Samples are drawn from glass tubes through this part, which a sample changer lowers by 140 mm.

All heights are measured down from the stop inside the fitting that holds its top end:

- The fitting seals with a ferrule on a 1.5 mm outside diameter.
- Raised, the lower end must stay inside a guide bush that spans 276.5 to 286.5 mm; the bush's bore is 1.7 mm.
- Fully lowered, the tubes' support is 287.5 mm below the stop. The glass bottom is about 1.2 mm thick and must not be struck.
- Liquid: water, buffers and solvents at up to 2 bar; clear bore 0.8 mm or more.
- It should still draw if its end touches glass.
- Thrust: up to 10 N.
- Users replace it; 300 a year for new machines.

The fitting sets the outside at 1.5 mm. Drawn capillary of stainless 316 comes in that size and resists buffers, so the only work is cutting and passivating. A 1.0 mm bore passes liquid freely and leaves a 0.25 mm wall.

The length must suit both ends of travel. At 283 mm on the axis, the bevel's point is 283.75 mm below the stop. Raised, it is 7.25 mm inside the bush; lowered, it stays 3.75 mm above the support, about 2.5 mm clear of the glass. The 45° bevel keeps the mouth open if the point does touch.

Thrust is the weak side. Fully lowered, about 137 mm stands free below the bush. With I = 0.2 mm⁴ it buckles at π² × 193,000 × 0.2 / (4 × 137²) = 5 N, even if the bush held it rigidly. The 10 N is therefore not available at full depth; a thicker tube would not fit the fitting.

CAD program (build123d, mm):

```python
"""Needle."""

import math
from build123d import *

NEEDLE_D, NEEDLE_BORE, NEEDLE_L, NEEDLE_BEVEL = 1.5, 1, 283, 45  # fully lowered, its point is 3.75 above the tubes' support

with BuildPart() as needle:
    with BuildSketch(Plane.XY.offset(-NEEDLE_L - NEEDLE_D)):
        Circle(NEEDLE_D / 2)
        Circle(NEEDLE_BORE / 2, mode=Mode.SUBTRACT)
    extrude(amount=NEEDLE_L + NEEDLE_D)
    split(bisect_by=Plane((0, 0, -NEEDLE_L), z_dir=(-math.tan(math.radians(NEEDLE_BEVEL)), 0, 1)))

result = needle.part
```
